- Horizontal cable trough along the flank of a welding machine's base. 30 a year.
- Datum: its end nearest the column, on the centre line of its back; lengths run away from the column.
- It carries 16 leads of 4 to 10 mm, which must be easy to add and to lead out along the way.
- Column end: a duct fitting, 100 x 60 mm inside, laps over the first 25 mm. Its sheets are set round the trough and welded to it.
- Far end: a cross duct starts at 1330 mm, and the lip of its lid at 1328 mm.
- Base: M8 screws through spacers at 205 and 1005 mm; a sleeve 40 mm across passes through the back at 1095 mm.
- Lid: flat, 92 mm wide, held by four M4 screws 39 mm either side of the centre line, 90 mm from each end.
- The base's flank is 100 mm high, and the floor is 20 mm below it.
- Grinding dust, spatter, boots.

Leads get added over the years, so the trough must open along its whole length. I fold a C from 2 mm DC01: 100 mm wide, 60 mm deep, with 18 mm lips turned inward. The outside fits the duct fitting, and the lips stiffen the edges against boots and carry the lid. Between them 64 mm stays open for laying leads.

The lid's M4 screws need more thread than 2 mm sheet gives, so the lips have 5.4 mm holes for press-in nuts.

Both flanks have 25 slots, 34 x 14 mm, every 50 mm. A lead can leave almost anywhere, and dust falls out through the lower row. The laser cuts them with the outline.

Left open, the upper row would let spatter and grinding dust fall on the leads through 25 holes. So 24 of the upper slots are knock-outs, each held by two bridges 1 mm wide at its round ends. Only the laser's 0.2 mm cut stays open, under 4% of the slot. One is broken out only where a lead leaves; the last slot, at 1270 mm, is cut open from the start, for the base's earth lead. Each upper slot in use gets edge strip where the lead bears on it, and fire-stop putty closes the rest.

The back has two 9 mm holes for the mounting screws and one of 40.2 mm for the sleeve. At 1327 mm the trough ends 3 mm short of the cross duct and 1 mm short of its lid.

The model, in build123d:

```python
"""Side trough, drawn standing on its column end: z runs along it, x from the back to the lid, and +y is up on the machine."""

from build123d import *

def grid(across, along):
    return [(u, v) for u in across for v in along]


CLEAR = {3: 3.4, 4: 4.5, 5: 5.5, 6: 6.6, 8: 9, 10: 11, 12: 13.5, 16: 17.5}
CLINCH = {4: (5.4, 7.9, 2), 5: (6.4, 8.7, 2), 6: (8.7, 11, 4)}  # self-clinching nuts: hole, body, height
SHEET, SHEET_R = 2, 2
COLUMN_W = 180
STAY_W = 30
SLEEVE_PLAY = 0.2
TABLE_Y = -1540
LEAD_WAY = (185, 150)
LEAD_SLEEVE = (40, 34)
DUCT_W = 100
DUCT_D = 60
DUCT_LIP = 18
DUCT_LAP = 25
DUCT_Y = -COLUMN_W / 2 - STAY_W - DUCT_W / 2
DUCT_SLOT, DUCT_SLOT_PITCH, DUCT_SLOT_FROM, DUCT_SCREW_Y, DUCT_SCREW_END = (34, 14), 50, 70, 39, 90
KNOCKOUT_CUT, KNOCKOUT_BRIDGE = 0.2, 1  # the laser's cut round a knock-out, and the width of its two bridges
EARTH_SLOT = DUCT_SLOT_FROM + 24 * DUCT_SLOT_PITCH  # the upper slot by which the base's earth lead leaves
FOOT_TEE_L = 150
FLOOR_DUCT_Y = -1655
SIDE_DUCT = (DUCT_Y - FOOT_TEE_L + DUCT_LAP, FLOOR_DUCT_Y + DUCT_D / 2 + 3)
SIDE_DUCT_SCREW_Y = (-500, -1300)
CUT = Mode.SUBTRACT
WAYS = {"+X": (1, 0, 0), "-X": (-1, 0, 0), "+Y": (0, 1, 0), "-Y": (0, -1, 0), "+Z": (0, 0, 1), "-Z": (0, 0, -1)}
PLANES = {"X": Plane.YZ, "Y": Plane.XZ, "Z": Plane.XY}
HANGING = (Align.CENTER, Align.CENTER, Align.MAX)


def point(axis, level, spot):
    u, v = spot
    return {"X": (level, u, v), "Y": (u, level, v), "Z": (u, v, level)}[axis]


def face(way, level, pattern=((0, 0),)):
    """Places on the face that looks this way, each with its z pointing out of the metal."""
    return [Plane(point(way[1], level, spot), z_dir=WAYS[way]).location for spot in pattern]


def prism(axis, sketch, ends, mode=Mode.ADD):
    place = Pos(point(axis, min(ends), (0, 0))) * PLANES[axis].location
    extrude(place * sketch, abs(ends[1] - ends[0]), dir=WAYS["+" + axis], mode=mode)


def slots(size, pattern):
    with BuildSketch() as sketch:
        with Locations(*pattern):
            SlotOverall(*size)
    return sketch.sketch


def strip(points, t=SHEET, radius=SHEET_R):
    """The section of bent sheet: the points run along one face, and the metal lies to their left."""
    near = [Vector(p) for p in points]
    normals = [(b - a).normalized().rotate(Axis.Z, 90) for a, b in zip(near, near[1:])]
    beside = [normals[0], *normals, normals[-1]]
    far = [p + (m + n) * (t / (1 + m.dot(n))) for p, m, n in zip(near, beside, beside[1:])]
    with BuildSketch() as sketch:
        Polygon(*near, *far[::-1], align=None)
        for p, q, m, n in zip(near[1:], far[1:], normals, normals[1:]):
            outer, inner = (p, q) if m.cross(n).Z > 0 else (q, p)
            fillet(sketch.vertices().sort_by_distance(inner)[0], radius)
            fillet(sketch.vertices().sort_by_distance(outer)[0], radius + t)
    return sketch.sketch


def drill(places, d, depth):
    with Locations(*places):
        Cylinder(d / 2, depth, align=HANGING, mode=CUT)


def lid_screws(length):
    return grid((-DUCT_SCREW_Y, DUCT_SCREW_Y), (DUCT_SCREW_END, length - DUCT_SCREW_END))


def trough(length, stay=None):
    """Adds a slotted trough; stay is where a screw holds its +y flank."""
    half, lip = DUCT_W / 2, DUCT_W / 2 - DUCT_LIP
    levels = range(DUCT_SLOT_FROM, int(length) - DUCT_LAP - 15, DUCT_SLOT_PITCH)
    prism("Z", strip([(DUCT_D, lip), (DUCT_D, half), (0, half), (0, -half), (DUCT_D, -half), (DUCT_D, -lip)]), (0, length))
    prism("Y", slots(DUCT_SLOT, grid([DUCT_D / 2], levels)), (-half, -half + SHEET), CUT)
    prism("Y", slots(DUCT_SLOT, grid([DUCT_D / 2], [z for z in levels if z != stay])), (half - SHEET, half), CUT)
    drill(face("+X", DUCT_D, lid_screws(length)), CLINCH[4][0], SHEET)
    if stay:
        drill(face("+Y", half, [(DUCT_D / 2, stay)]), CLEAR[5], SHEET)


def knock_outs(levels):
    """Shuts slots of the +y flank again, but for the laser's cut; the bridges span it at the round ends."""
    half, (length, width) = DUCT_W / 2, DUCT_SLOT
    for size in ((length + 2, KNOCKOUT_BRIDGE), (length - 2 * KNOCKOUT_CUT, width - 2 * KNOCKOUT_CUT)):
        prism("Y", slots(size, grid([DUCT_D / 2], levels)), (half - SHEET, half))


with BuildPart() as part:
    trough(SIDE_DUCT[0] - SIDE_DUCT[1])
    knock_outs(range(DUCT_SLOT_FROM, EARTH_SLOT, DUCT_SLOT_PITCH))
    drill(face("-X", 0, [(0, SIDE_DUCT[0] - y) for y in SIDE_DUCT_SCREW_Y]), CLEAR[8], SHEET)
    drill(face("-X", 0, [(0, SIDE_DUCT[0] - TABLE_Y - LEAD_WAY[1])]), LEAD_SLEEVE[0] + SLEEVE_PLAY, SHEET)

result = part.part
```
